The last gear of a steering servo carries the horn: 1.86 N m at stall, with 93 N sideways on the spline. Datum: its axis, z 0 at the underside of its teeth.

- Driven 3.3 to 1 by a 10-tooth pinion, module 0.5, shift +0.4, at 10.75, teeth from z 0.35 to 4.4. Above z 4.4 a 14.48 wheel turns on the pinion's axis. Below z -1.95 the train's first wheel, 15.66 across, turns on that axis too, and its 4.14 pinion reaches up to z 0.3.
- Lower bearing: outside 12, z -1.55 to 1.45, outer ring turns.
- Upper bearing: bore 6, z 6.9 to 9.9. Above it a 6 x 0.8 rubber ring in a 7.3 bore, to z 10.9, goes on over the spline.
- Housing ends at z 11.5. Horn: 25 teeth, 5.9 diameter, at least 4 of spline, M3 x 6 screw.
- Housing room 17.8 across. From z 4.4 to 6.9 it has a pocket of 8.5 radius whose two straight sides must stop the gear at ±95 degrees, face to face; each lies 1.5 off the axis.
- A sensor insert, 3.25 x 4.05 and 4.6 long, presses in from below at z 1.7.
- Mud outside, grease inside; 20,000 a year.

Teeth, spline, stop and a blind flat-sided pocket in one piece suit metal injection moulding, in 16MnCr5 carburised all over. The bearing seats are ground to 5.995 and 12.005, push fits for the turning rings.

The wheel has 33 teeth, 4 wide, with shift -0.4 to keep the 10.75 distance. Moulding allows 0.2 root radii, which ease the stress there. A 14.4 skirt below takes the lower bearing. The 6.6 hub passes the neighbouring wheel by 0.21.

The stop is a solid lug 3 wide, so its flat sides meet the pocket's sides squarely. The insert's pocket is 3.2 x 4 and 5.1 deep; 1.2 of steel remains between it and the horn screw's drilling.

The serrations run out on a 20 degree cone, 0.6 long, with a rounded end. It leads the rubber ring onto the journal and lies below z 11.5, so 4.5 of spline stands clear, 4.1 of it at full depth below the tip's chamfer.

The model, in CadQuery:

```python
"""Output gear."""

from math import acos, cos, hypot, pi, radians, sin, tan
import cadquery as cq

COVER_H = 11.2
CENTRE_H = 14
DECK_H = 2
CENTRE_Z = COVER_H
DECK_Z = CENTRE_Z + CENTRE_H
TOP_Z = DECK_Z + DECK_H
LEAD_IN = 0.3
WHEEL_1_WIDTH, PINION_1_WIDTH = 1, 3.25
WHEEL_3_WIDTH, PINION_3_WIDTH = 2.2, 6.25
MODULE, TEETH, SHIFT, WIDTH, THIN = 0.5, 33, -0.4, 4, 0.01  # the output wheel
TIP_D = MODULE * (TEETH + 2 + 2 * SHIFT)
ROOT_D = MODULE * (TEETH - 2.5 + 2 * SHIFT)
PRESSURE_ANGLE, EDGE = 20, 0.1
TOOTH_ROOT_R = 0.2  # moulded into the output wheel; the hob rounds the roots of the other gears
SNUG = 0.005
BUSH_PROUD = 0.2
END_PLAY, FACE_PLAY, GEAR_GAP = 0.2, 0.05, 0.4  # each shaft floats by END_PLAY; wheels pass each other by GEAR_GAP at least
GEAR_1_Z = TOP_Z + BUSH_PROUD + FACE_PLAY
WHEEL_2_Z = GEAR_1_Z + WHEEL_1_WIDTH + GEAR_GAP
GEARS_TOP = GEAR_1_Z + PINION_1_WIDTH + FACE_PLAY + PINION_3_WIDTH
OUTPUT_Z = GEARS_TOP - WHEEL_3_WIDTH - GEAR_GAP - WIDTH
CEILING_Z = GEARS_TOP + END_PLAY / 2 + BUSH_PROUD
SPLINE_D, SPLINE_ROOT, SPLINE_TEETH, SPLINE_LAND, SPLINE_L, SPLINE_CHAMFER = 5.9, 5.3, 25, 0.1, 5.1, 0.4  # the 25T horn standard
RAMP_ANGLE, RAMP_L, RAMP_R = 20, 0.6, 0.5  # in the boss the serrations run out on a cone, which leads the shaft's ring onto the journal (ISO 3601-2)
TIP_Z = 46.4
HORN_SCREW, HORN_THREAD_L, HORN_DRILL, HORN_DRILL_L = 3, 6.5, 2.5, 8  # takes an M3 x 6 horn screw
UPPER_BEARING, LOWER_BEARING = (6, 10, 3), (6, 12, 3)
JOURNAL, LOWER_SEAT = UPPER_BEARING[0] - SNUG, LOWER_BEARING[1] + SNUG  # the turning rings are push fits
LOWER_Z = WHEEL_2_Z  # the lower bearing lies just over the first wheel, in a skirt under the output's teeth
SKIRT_D, HUB_D, RELIEF_D, RUN_OUT_D, RELIEF_H = 14.4, 6.6, 10.2, 11.2, 0.25  # the outer ring bears on the land between relief and run-out
STOP_R, STOP_W, STOP_H = 7.3, 3, 2.4  # the stop is a lug on the output wheel
KEY_L = 3.2
KEY_W = 4
KEY_R = 0.8
KEY_H = 5.1
KEY_Z = LOWER_Z + LOWER_BEARING[2] + RELIEF_H


def level(z):
    return cq.Workplane("XY", origin=(0, 0, z))


def polar(r, angle):
    return r * cos(angle), r * sin(angle)


def tooth_gaps():
    """The involute gaps of a gear that has a tooth on +X."""
    alpha = radians(PRESSURE_ANGLE)
    base, root, tip = MODULE * TEETH / 2 * cos(alpha), ROOT_D / 2, TIP_D / 2 + 0.05 * MODULE
    half = (pi / 2 + 2 * SHIFT * tan(alpha) - THIN / MODULE) / TEETH + tan(alpha) - alpha
    pitch = 2 * pi / TEETH
    flank = [(r, half - tan(acos(base / r)) + acos(base / r)) for r in (base + (tip - base) * k for k in (0, 0.4, 1))]
    near, far = [polar(r, a) for r, a in flank], [polar(r, pitch - a) for r, a in flank]
    foot = polar(root, flank[0][1]), polar(root, pitch - flank[0][1])
    gap = (
        cq.Workplane("XY")
        .moveTo(*foot[0])
        .lineTo(*near[0])
        .threePointArc(near[1], near[2])
        .lineTo(*polar(tip + MODULE, pitch / 2))
        .lineTo(*far[2])
        .threePointArc(far[1], far[0])
        .lineTo(*foot[1])
        .threePointArc(polar(root, pitch / 2), foot[0])
        .close()
        .extrude(WIDTH)
        .edges("|Z")
        .filter(lambda e: hypot(e.Center().x, e.Center().y) < root + 0.01)
        .fillet(TOOTH_ROOT_R)
        .val()
    )
    return cq.Workplane("XY").polarArray(0, 0, 360, TEETH).eachpoint(lambda loc: gap.moved(loc))


def half_section(*points):
    """A turned outline of (diameter, z) points, to revolve about Z."""
    return cq.Workplane("XZ").polyline([(d / 2, z) for d, z in points]).close()


def spline_points():
    """The outline of the 25 serrations."""
    pitch, tip, root = 2 * pi / SPLINE_TEETH, SPLINE_LAND / SPLINE_D, SPLINE_LAND / SPLINE_ROOT
    tooth = ((SPLINE_D, -tip), (SPLINE_D, tip), (SPLINE_ROOT, pitch / 2 - root), (SPLINE_ROOT, pitch / 2 + root))
    return [polar(d / 2, k * pitch + a) for k in range(SPLINE_TEETH) for d, a in tooth]


def output_journal():
    """The journal of the upper bearing and the shaft's ring, with the ring's rounded lead-in."""
    slope, hub, end = tan(radians(RAMP_ANGLE)), CEILING_Z - END_PLAY - OUTPUT_Z, TIP_Z - SPLINE_L - OUTPUT_Z
    ramp_d = JOURNAL - 2 * RAMP_L * slope
    return (
        half_section((0, hub), (JOURNAL, hub), (JOURNAL, end), (ramp_d, end + RAMP_L), (0, end + RAMP_L))
        .revolve(360, (0, 0), (0, 1))
        .edges("%CIRCLE")
        .edges(">>Z[-2]")
        .fillet(RAMP_R)
    )


def output_gear():
    """Origin: under the teeth."""
    tip, hub, face = TIP_Z - OUTPUT_Z, CEILING_Z - END_PLAY - OUTPUT_Z, WIDTH
    skirt, floor = LOWER_Z - OUTPUT_Z, KEY_Z - OUTPUT_Z
    land = floor - RELIEF_H
    blank = half_section(
        (0, floor), (RELIEF_D, floor), (RELIEF_D, land), (RUN_OUT_D, land), (RUN_OUT_D, floor),
        (LOWER_SEAT, floor), (LOWER_SEAT, skirt + LEAD_IN), (LOWER_SEAT + 2 * LEAD_IN, skirt),
        (SKIRT_D, skirt), (SKIRT_D, 0), (TIP_D, 0), (TIP_D, face - EDGE), (TIP_D - 2 * EDGE, face),
        (HUB_D, face), (HUB_D, hub), (SPLINE_D + 0.02, hub), (SPLINE_D + 0.02, tip - SPLINE_CHAMFER),
        (SPLINE_D - 2 * SPLINE_CHAMFER, tip), (0, tip),
    ).revolve(360, (0, 0), (0, 1))
    serrations = level(tip).circle(HUB_D / 2).polyline(spline_points()).close().extrude(-SPLINE_L)

    # stop lug
    lug = (
        level(face)
        .box(STOP_R, STOP_W, STOP_H, centered=(False, True, False))
        .intersect(level(face).circle(STOP_R).extrude(STOP_H))
    )

    # pocket for the coupler
    pocket = level(floor).rect(KEY_L, KEY_W).extrude(KEY_H).edges("|Z").fillet(KEY_R)
    mouth = cq.selectors.BoxSelector(
        (-KEY_L, -KEY_W, floor - 0.01), (KEY_L, KEY_W, floor + 0.01), boundingbox=True
    )

    return (
        blank.cut(tooth_gaps())
        .cut(serrations)
        .union(output_journal())
        .union(lug)
        .cut(pocket)
        .edges(mouth)
        .chamfer(LEAD_IN)
    )


# M3 for the horn screw
result = (
    output_gear()
    .faces(">Z")
    .workplane()
    .cskHole(HORN_SCREW, HORN_SCREW + 0.4, 90, HORN_THREAD_L)
    .faces(">Z")
    .workplane()
    .hole(HORN_DRILL, HORN_DRILL_L)
)
```
